- Light filling of a wind generator's blade. It keeps the two laminate skins apart, and supports them while they are pressed and cured round it at 0.5 MPa in a heated mould.
- Radii are in mm from the rotor's axis; the tip is at 578.
- Outside of the blade at radius 116, 248 and 380: chord 85, 64.5 and 50; thickness about 12, 8 and 6; twist 19.5°, 7.5° and 3.5°. Further out it thins to about 2.
- At these three radii the leading edge lies 40.5, 33.5 and 27 ahead of the blade's axis, which is a radial line, and 23, 13.5 and 8 upwind of the blade's seat on the hub. The section is cambered by 3% of its chord, with its hollow side to the wind.
- Skins: 1.25 thick, up to 1.8 near the root. The root's end face, at radius 68.5, is closed by 4 mm of laminate. It curves round the rotor's axis on the leading side, beside the nose cone, and runs straight on the trailing side.
- A solid laminate spar runs between the skins. It is 36 wide at radius 68.5 and tapers to a rounded tip near 135. Its middle is 8 ahead of the blade's axis.
- The core must not shift when the mould closes.
- Every gram turns at up to 1,800 rpm.
- 6,000 a year, three to a machine.

Pressing the skins at 0.5 MPa rules out soft foam. A rigid, closed-cell foam of 110 kg/m³ bears about 1.5 MPa at room temperature, three times as much, and still weighs little. It rises in a shut mould, which gives the twisted shape directly. The blade's heated mould softens it, so it must be a heat-resistant grade that still bears at least 0.75 MPa at that mould's temperature.

- The core follows the blade's section, less the skins. It starts 4 mm behind the root's end face and stops at radius 380. There it is only 3.3 mm thick, and further out solid laminate is simpler.
- It leaves the leading and trailing edges free, so the skins meet there. At radius 380 it fills 16 to 53% of the chord. Its own edges thus stay about 2.6 mm thick or more, and don't crumble.
- A V-shaped notch forks the root end round the spar, about 34 mm wide at its mouth and closing near radius 135. The spar can then join both skins directly.
- Two 4 mm pegs reach from the root end through the 4 mm of laminate. They place the core in the blade's mould. Both end inside the core, at radius 80. They are straight and the core twists, so from about 82 the trailing one would break out of the core's back. At radius 88 it would stand out by 1.2 mm, and leave only about 0.3 mm of the 1.5 mm skin.

The model, in build123d:

```python
"""Blade core."""

import functools
import math
from build123d import *

ROTOR_D, ROOT_R = 1156, 68.5
TANG_T = 14
TANG_END = 60
SPAR_X, SPAR_W, SPAR_END, SPAR_TIP = 8, 36, 140, 1.5
BLADE = [
    (50, 43, 30, 100, 32, 15.5), (116, 40.5, 23, 85, 19.5, 11.5), (182, 37, 17.5, 73.5, 12, 9), (248, 33.5, 13.5, 64.5, 7.5, 7.6),
    (314, 30, 10.5, 57, 5, 6.6), (380, 27, 8, 50, 3.5, 5.4), (446, 23.5, 5.5, 43, 2.5, 3.9), (512, 20, 3, 36.5, 2, 2.8),
    (ROTOR_D / 2, 17, 0.5, 30, 1.5, 2),
]
FLARE = 13
FLARE_END = 150
CAMBER, TRAILING_EDGE, BLADE_SKIN, ROOT_PLIES, ROOT_WALL = 0.03, 1.2, 1.25, 1.2, 4
CORE_CHORDS = [(0.025, 0.9), (0.035, 0.83), (0.05, 0.76), (0.07, 0.7), (0.1, 0.63), (0.16, 0.53)]
PEG_D, PEG_CHORDS, PEG_END = 4, (0.1, 0.72), 80
DIE_DRAFT = 2


def outline(corners, plane=Plane.XY):
    """A polygon; a third number rounds that corner."""
    with BuildSketch(plane) as sketch:
        Polygon(*[corner[:2] for corner in corners], align=None)
        for u, v, *radius in corners:
            if radius and radius[0]:
                fillet(sketch.vertices().sort_by_distance((u, v, 0))[0], radius[0])
    return sketch.sketch


def stations(rows):
    """Three even steps from each row to the next, on a cubic through the four nearest rows."""
    for place in (step / 3 for step in range(3 * len(rows) - 2)):
        near = sorted(range(len(rows)), key=lambda k: abs(k - place))[:4]
        weights = {k: math.prod((place - other) / (k - other) for other in near if other != k) for k in near}
        yield [sum(weight * column[k] for k, weight in weights.items()) for column in zip(*rows)]


def chord_plane(radius, lead, rise, _chord, twist, _thickness):
    """Its origin is the leading edge, and the chord runs along -X."""
    return Plane(Plane.XZ.offset(-radius) * Location((lead, rise), twist))


def camber_point(chord, part):
    return Vector(-part * chord, -4 * CAMBER * chord * part * (1 - part))


def aerofoil(row, core=None):
    """A cambered four-digit section with its hollow side to the wind; with core, that part of the chord inside the skin."""
    radius, _, _, chord, _, thickness = row
    # section and skin both thicken toward the root
    flare = max(0, (FLARE_END - radius) / (FLARE_END - BLADE[0][0])) ** 3
    thickness, skin = thickness + flare * FLARE, BLADE_SKIN + flare * ROOT_PLIES if core else 0
    start, end = core or (0, 1)
    steps = [start + (end - start) * (k / 10) ** 2 for k in range(11)]
    halves = [5 * thickness * (0.2969 * u**0.5 - 0.126 * u - 0.3516 * u**2 + 0.2843 * u**3 - 0.1036 * u**4) + u * TRAILING_EDGE / 2
              for u in steps]
    front, back = ([camber_point(chord, u) + (0, side * (half - skin)) for u, half in zip(steps, halves)] for side in (1, -1))
    with BuildSketch(chord_plane(*row)) as sketch:
        with BuildLine():
            if core:
                add([Edge.make_spline(points, parameters=[(u - start) / (end - start) for u in steps]) for points in (front, back)])
                Line(front[0], back[0])
            else:
                add(Edge.make_spline(front[::-1] + back[1:], parameters=list(range(21))))
            Line(back[-1], front[-1])
        make_face()
    return sketch.sketch


def root_clearance(radius=ROOT_R):
    """The root's leading side hugs the nose cone, its trailing side runs straight, and both have draft either way from Z = 7."""
    with BuildPart() as part:
        with BuildSketch(Plane.XY.offset(TANG_T / 2)):
            with Locations((-ROOT_R / 2, 0)):
                SlotCenterToCenter(ROOT_R, 2 * radius)
        extrude(amount=60, both=True, taper=-DIE_DRAFT)
    return part.part


@functools.cache
def make_blade_core():
    """Y is the radius from the rotor's axis, X points toward the leading edge, and Z upwind from the blade's seat on the hub.
    The core is forked round the spar, which tapers out between the skins.
    The plies centre it from end to end; two pegs, whose ends are sealed with resin, place it in the mould."""
    root = list(stations(BLADE))[1]
    left, right = (SPAR_X + side * SPAR_W / 2 for side in (-1, 1))
    spar = outline([(left, TANG_END), (right, TANG_END), (right, ROOT_R), (SPAR_X, SPAR_END, SPAR_TIP), (left, ROOT_R)])
    with BuildPart() as pegs:
        # they run inward from PEG_END; further out the core twists away from the trailing one
        with BuildSketch(chord_plane(PEG_END, *root[1:])):
            with Locations([camber_point(root[3], u) for u in PEG_CHORDS]):
                Circle(PEG_D / 2)
        extrude(amount=PEG_END)
        add(root_clearance(), mode=Mode.SUBTRACT)
    with BuildPart() as part:
        loft([aerofoil(row, core) for row, core in zip(stations(BLADE), stations(CORE_CHORDS))])
        add(root_clearance(ROOT_R + ROOT_WALL), mode=Mode.SUBTRACT)
        extrude(spar, amount=SPAR_W, both=True, mode=Mode.SUBTRACT)
        add(pegs.part)
    return part.part


result = make_blade_core()
```
